The massage head of a robot ends in four warm metal studs. A shell closes the head round them against oil and wiping water.

Datum: the seam with the upper shell, positive toward the patient.

- Upper shell: 96 mm across at the seam, with an inner rebate 93.5 mm wide and 2 mm deep.
- Heating plate: 64 mm across, face at 24.5 mm; this part bears on it.
- Studs: 12 mm shanks on a 44 mm circle, tightened on the plate. Their undersides stand 2.65 mm off it. An O-ring of 24 x 2 mm under each presses on this part.
- The studs carry the 150 N press; this part does not.
- 40 °C in use, 43 °C at most; rounded where it may touch skin.
- 300 a year.

Its job is sealing, not strength. The floor is 2.5 mm thick, 0.15 mm less than the gap under the studs. The studs therefore tighten on the metal plate, and only the O-rings press the shell down. The holes are 12.4 mm, well inside the 24 mm rings.

PC-ABS keeps its shape at 43 °C with a wide margin, and moulding gives the rounded cup in one piece. The outside is widest 1 mm from the seam toward the patient, at 99.9 mm across, and closes in a 10 mm radius at the floor. Both sides taper from there toward the floor, so the part leaves a mould that parts at this widest place.

A tongue 1.2 mm thick and 1.8 mm high enters the upper shell's rebate. It centres the two and gives the glue a stepped path that liquid must follow. The outside stands nearly 2 mm proud of the upper shell, and skin may touch its edge there. A square edge could scrape, so this one has a 1 mm radius. The radius starts 0.9 mm outside the upper shell, whose rim still meets a flat face all round.

CAD program (CadQuery, mm):

```python
"""Lower head shell. z points toward the patient, and the seam lies at z = 181."""

import cadquery as cq

HEAD = 96
HEAD_SEAM = 181
HEAD_END = 208
HEAD_WALL = 2.5
HEAD_STEP = 2
STUD_CIRCLE = 44
STUD_COUNT = 4
STUD_ANGLE = -16

PLATE_FACE = HEAD_END - HEAD_WALL  # the heat plate bears on the lower shell's floor

r, w, out = HEAD / 2, HEAD_WALL, HEAD / 2 + HEAD_STEP
shell = (
    cq.Workplane("XZ")
    .polyline([
        (0, HEAD_END),
        (out - 1.5, HEAD_END),
        (out, HEAD_SEAM),
        (r - w / 2 - 0.05, HEAD_SEAM),
        (r - w / 2 - 0.05, HEAD_SEAM - 1.8),
        (r - w, HEAD_SEAM - 1.8),
        (out - 1.5 - w - 0.8, PLATE_FACE),
        (0, PLATE_FACE),
    ])
    .close()
    .revolve(360, (0, 0, 0), (0, 1, 0))
)
shell = shell.edges("%CIRCLE").edges(cq.selectors.NearestToPointSelector((0, 0, PLATE_FACE))).fillet(10 - w)
shell = shell.faces(">Z").edges("%CIRCLE").fillet(10)
# the proud edge at the seam is rounded, as skin may touch it
shell = shell.edges("%CIRCLE").edges(cq.selectors.RadiusNthSelector(-1)).fillet(1)

stud_holes = (
    cq.Workplane("XY", origin=(0, 0, HEAD_END))
    .polarArray(STUD_CIRCLE / 2, STUD_ANGLE, 360, STUD_COUNT)
    .circle(12.4 / 2)
    .extrude(-w)
)

result = shell.cut(stud_holes)
```
